- Ice freezes on the inside of this upright tube, and a turning auger scrapes it off and lifts it.
- Heights from the lower face of the mounting flange, which is welded round the foot. The tube's end stands 4 mm above that face and closes an O-ring's groove.
- Auger: flight 79.4 mm across, up to 268 mm; needs 0.2 to 0.5 mm of radial clearance.
- Below: a 79.94 mm spigot enters up to 24 mm.
- Top: an extruding head, 79.94 mm across, from 271 to 314 mm; three radial M8 screws at 286 mm, 120° apart, with 14 mm sealing washers.
- A plastic collar slips 20 mm over the top, sealed by an O-ring of 1.5 mm section.
- Water enters by a 12 mm tube at 36 mm.
- A coil of 10 mm copper tube is soldered on from 64 to 257 mm and draws out 1.4 kW.
- Loads: 12 kN along the axis, 95 N m.
- Descaler; 1,500 a year.

Water, ice and descaler all touch the bore, so the tube is stainless 304, turned from thick pipe and honed after welding. An 80 mm bore leaves 0.3 mm round the flight.

The wall is 3.5 mm. Stainless conducts poorly: 1.4 kW through 0.048 m² costs about 7 K across it, so I don't want it thicker. It is most stressed at the screw holes, where 4 kN on 8 × 2.7 mm is 185 MPa, just below yield.

The outside is 87 mm all the way up, so the finished coil can slide on last.

Six grooves, 3 mm wide and 0.8 mm deep, run the full length of the bore and keep the ice from turning with the auger. At the top, the bore opens to 81.2 mm as a lead-in for the head, and a 2 mm groove outside holds the collar's O-ring.

Spot faces 15 mm across seat the screws' washers. Over that width the round surface drops 0.65 mm, so they are 0.8 mm deep.

The model, in CadQuery:

```python
"""Barrel."""

import cadquery as cq

BARREL_OD, BORE, BARREL_Z, BARREL_TOP, GROOVE = 87, 80, 4, 314, (3, 0.8)  # one diameter, so that the coil goes on last
BORE_LEAD = [(BORE / 2 + 0.6, BARREL_TOP), (BORE / 2, BARREL_TOP - 2)]  # for the extruding head
RING_Z, RING_D, RING_W = BARREL_TOP - 4.5, 84.7, 2  # groove of the collector's O-ring 84 x 1.5
INLET_Z = 36
STUB_D = 12
DIE_SCREW_Z = 286
SPOT_D = 15
SPOT = 0.8
DIE_ANGLES = (90, 210, 330)

barrel = (
    cq.Workplane("XZ")
    .polyline([
        (BORE / 2, BARREL_Z),
        (BARREL_OD / 2, BARREL_Z),
        (BARREL_OD / 2, RING_Z - RING_W / 2),
        (RING_D / 2, RING_Z - RING_W / 2),
        (RING_D / 2, RING_Z + RING_W / 2),
        (BARREL_OD / 2, RING_Z + RING_W / 2),
        (BARREL_OD / 2, BARREL_TOP - 0.8),
        (BARREL_OD / 2 - 0.8, BARREL_TOP),
        *BORE_LEAD,
    ])
    .close()
    .revolve(360, (0, 0), (0, 1))
)

# grooves keep the ice from turning with the auger
grooves = (
    cq.Workplane("XY")
    .polarArray(BORE / 2, 0, 360, 6)
    .rect(2 * GROOVE[1], GROOVE[0])
    .extrude(BARREL_TOP)
)
barrel = barrel.cut(grooves)

inlet = cq.Workplane("XZ", origin=(0, 0, INLET_Z)).circle(STUB_D / 2 + 0.05).extrude(BORE / 2 + 6)
barrel = barrel.cut(inlet)

screw_plane = cq.Workplane("YZ", origin=(BARREL_OD / 2, 0, DIE_SCREW_Z))
die_screw = screw_plane.circle(4.25).extrude(7, both=True)
spot = screw_plane.circle(SPOT_D / 2).extrude(SPOT, both=True)
for angle in DIE_ANGLES:
    barrel = barrel.cut(die_screw.rotate((0, 0, 0), (0, 0, 1), angle))
    barrel = barrel.cut(spot.rotate((0, 0, 0), (0, 0, 1), angle))

result = barrel
```
